- A lid over the battery in the domed rear deck of a serving robot; staff spill drinks on it.
- Heights from the floor, y forward from the wheel axle.
- Opening: about 271 mm wide, from y = -246.5 to -73.1, corner radius 24.
- The lid continues the dome, whose height along the middle is 215 at y = -125 and ahead, 209 at -157, 199 at -192, 185 at -227 and 170 at -255.
- A ledge round the opening lies 5 mm below the dome's surface and carries foam tape 5 wide and 3 thick, to be squeezed by a third.
- Underneath, a metal plate with its top at z = 183 has M4 nuts at (±106, -98) and (±106, -172).
- Opened by a dealer with a hexagon key.
- 3,000 a year.

The lid has to match a double-curved deck and press evenly on a seal, so it is moulded in black ABS like a cut-out of the dome, with a wall of about 3 mm. That leaves 2 mm above the ledge for the 3 mm tape, the third it should be squeezed.

The screws must not decide that squeeze. Each of the four sits in a moulded well that reaches down to the metal plate at z = 183. Tightening clamps the well's 2.5 mm floor to the plate, and the lid stops at the right height whatever the torque. The wells also sink the screw heads well below the surface. They are drafted 2 degrees, 14 mm across outside at the foot and 9.5 inside, enough for the head, its washer and the key.

The wells catch drink, the front ones almost 30 mm deep, and a bare screw head would let it seep through the 4.5 mm hole in each floor to the plate beside the battery. So each screw has a rubber-faced sealing washer under its head, at most 9 mm across and 1 mm thick. It lies rubber side down, and the head squeezes it against the floor and the screw's shank. Washer and floor take up 3.5 mm of the screw, so it is an M4 x 10, which leaves 6.5 mm for the plate and its nut. The washer doesn't change the lid's height, since the well stands on the plate. Drink still collects in the wells, so the dealer must mop them out before loosening the screws.

The edge leans 0.6 degrees inward toward the top, as draft for the mould.

The part in FreeCAD (millimetres):

```python
"""Battery hatch."""

from math import radians, sqrt, tan
import FreeCAD as App
import Part
from FreeCAD import Vector

SIDES = (-1, 1)  # left, right
CLEARANCE = {3: 3.4, 4: 4.5, 5: 5.5, 6: 6.6, 8: 9}  # ISO 273, medium
WALL = 3
DRAFT = 2
SIDE_R = 1100
END_R = 560
RIM_Z = 157
DECK_BOWS, DECK_HEM_Z, DECK_Z = (SIDE_R - 11, END_R - 11), 148, 215
DECK_ROWS = [(RIM_Z, 253, -271, 271, 139), (170, 252, -255, 266, 138), (185, 250, -227, 258, 136),
             (199, 248, -192, 249, 134), (209, 244, -157, 241, 132), (DECK_Z, 238, -125, 233, 128)]
HATCH_W, HATCH_REAR, HATCH_FRONT, HATCH_R = 270, -246, -74, 24
HATCH_SCREWS = [(s * 106, y) for s in SIDES for y in (-98, -172)]  # M4 x 10, each on a sealing washer
SHELL = 2.5
UPPER_Z = 180
UPPER_T = 3
UPPER_TOP = UPPER_Z + UPPER_T


def cushion(z, half_width, rear, front, corner, side_r, end_r):
    """A level outline with bowed sides, bowed ends and round corners."""
    middle, half_length = (rear + front) / 2, (front - rear) / 2
    side_centre = Vector(half_width - side_r, 0, 0)
    end_centre = Vector(0, half_length - end_r, 0)

    # The corner's centre lies where the side and end arcs, moved in by the corner radius, cross
    between = end_centre - side_centre
    distance = between.Length
    along = between * (1 / distance)
    across = Vector(-along.y, along.x, 0)
    reach = ((side_r - corner) ** 2 - (end_r - corner) ** 2 + distance ** 2) / (2 * distance)
    centre = side_centre + along * reach + across * sqrt((side_r - corner) ** 2 - reach ** 2)

    p = side_centre + (centre - side_centre) * (side_r / (side_r - corner))
    q = end_centre + (centre - end_centre) * (end_r / (end_r - corner))
    out = (p - centre) + (q - centre)
    m = centre + out * (corner / out.Length)

    ring = [(p.x, -p.y), (half_width, 0), (p.x, p.y), (m.x, m.y),
            (q.x, q.y), (0, half_length), (-q.x, q.y), (-m.x, m.y),
            (-p.x, p.y), (-half_width, 0), (-p.x, -p.y), (-m.x, -m.y),
            (-q.x, -q.y), (0, -half_length), (q.x, -q.y), (m.x, -m.y)]
    points = [Vector(x, middle + y, z) for x, y in ring]
    points.append(points[0])
    return Part.Wire([Part.Arc(*points[i:i + 3]).toShape() for i in range(0, 16, 2)])


def pegs(points, start, end, diameter, flare=DRAFT):
    """Drafted round pegs at points, of that diameter at height start and flaring up to height end."""
    height = end - start
    end_radius = diameter / 2 + height * tan(radians(flare))
    return Part.makeCompound([Part.makeCone(diameter / 2, end_radius, height, Vector(x, y, start))
                              for x, y in points])


def tapered_box(width, length, radius, start, end, flare, at=(0, 0)):
    """A box with round corners, of that size at height start and flaring toward height end."""
    grow = abs(end - start) * tan(radians(flare))
    x, y = width / 2 - radius, length / 2 - radius
    wires = []
    for z, more in ((start, 0), (end, grow)):
        arcs = [Part.makeCircle(radius + more, Vector(at[0] + sx * x, at[1] + sy * y, z), Vector(0, 0, 1), a, a + 90)
                for sx, sy, a in ((1, 1, 0), (-1, 1, 90), (-1, -1, 180), (1, -1, 270))]
        edges = []
        for i, arc in enumerate(arcs):
            following = arcs[(i + 1) % 4]
            edges += [arc, Part.LineSegment(arc.Vertexes[-1].Point, following.Vertexes[0].Point).toShape()]
        wires.append(Part.Wire(edges))
    return Part.makeLoft(wires, True, True)


def deck_body(inset=0):
    """The deck's dome; with inset, the room under it."""
    side = 0.8 * inset
    rows = [(z - inset * k, half - side, rear + side * r, front - side, corner - side)
            for (z, half, rear, front, corner), k, r in zip(DECK_ROWS, (0.5, 0.7, 0.8, 0.8, 0.9, 1), (1, 0.8, 0.6, 0.5, 0.4, 0.4))]
    return Part.makeLoft([cushion(*row, *DECK_BOWS) for row in rows], True, False, False, 8)


def hatch_prism(grow, flare):
    length, middle = HATCH_FRONT - HATCH_REAR, (HATCH_FRONT + HATCH_REAR) / 2
    return tapered_box(HATCH_W + 2 * grow, length + 2 * grow, HATCH_R + grow, DECK_HEM_Z, DECK_Z + 1, flare, (0, middle))


def deck_shell(screws):
    """The dome as a shell, with a well down to the upper plate at each screw."""
    room = deck_body(WALL).cut(pegs(screws, UPPER_TOP, DECK_Z + 1, 14))
    shell = deck_body().cut(room)
    shell = shell.cut(pegs(screws, UPPER_TOP + SHELL, DECK_Z + 1, 9.5))
    holes = [Part.makeCylinder(CLEARANCE[4] / 2, 2 * WALL, Vector(x, y, UPPER_TOP - WALL)) for x, y in screws]
    return shell.cut(Part.makeCompound(holes))


hatch = deck_shell(HATCH_SCREWS).common(hatch_prism(0, -0.6))

result = hatch
Part.show(result)
```
